- Seals the joint between a dry motor box and its screwed lid in an underwater robot.
- The box's opening is 66.4 × 270 mm with R8 corners; its flange is flat.
- The lid has a groove round that opening, 4.3 mm wide at its floor and 2.4 mm deep when the lid is home. The groove starts 0.1 mm inside the opening's edge.
- Lid and box meet on solid stops, so the groove's depth does not change with screw torque.
- Pool water at up to 0.5 bar outside, air inside.
- The joint is opened only for repair.
- Yearly need: 20,000.

A static joint with fixed stops suits a round cord. At 3 mm across, the 2.4 mm groove squeezes it by 0.6 mm, or 20%. Its 7.1 mm² section fills 68% of the 10.3 mm² groove, so the rubber has room to spread and cannot hold the lid off its stops.

The centreline runs 2 mm outside the opening, near the middle of the groove, as a loop of 70.4 × 274 mm with R10 corners. Outside pressure pushes the cord toward the groove's inner wall.

I press it in NBR as one closed ring to its final outline. A length of cord would be cheaper to tool, but its glued joint would be one more place to leak, and it would have to be coaxed round the corners at assembly. The mould parts in the cord's middle plane.

CAD program (CadQuery, mm):

```python
"""Box gasket. A round cord, squeezed by a fifth in the lid's groove."""

import cadquery as cq

WALL = 3
BOX_X = 33.2
BOX_Y = 135
BOX_R = 8
BOX_LID_Z = 64
BOX_JOINT_Z = 69.4
GASKET_D = 3

grow = 2
x, y, r = BOX_X + grow, BOX_Y + grow, BOX_R + grow
z = (BOX_LID_Z + WALL + BOX_JOINT_Z) / 2

path = (
    cq.Workplane("XY", origin=(0, 0, z))
    .moveTo(r - x, -y)
    .lineTo(x - r, -y)
    .tangentArcPoint((x, r - y), relative=False)
    .lineTo(x, y - r)
    .tangentArcPoint((x - r, y), relative=False)
    .lineTo(r - x, y)
    .tangentArcPoint((-x, y - r), relative=False)
    .lineTo(-x, r - y)
    .tangentArcPoint((r - x, -y), relative=False)
    .close()
)

result = cq.Workplane("YZ", origin=(r - x, -y, z)).circle(GASKET_D / 2).sweep(path)
```
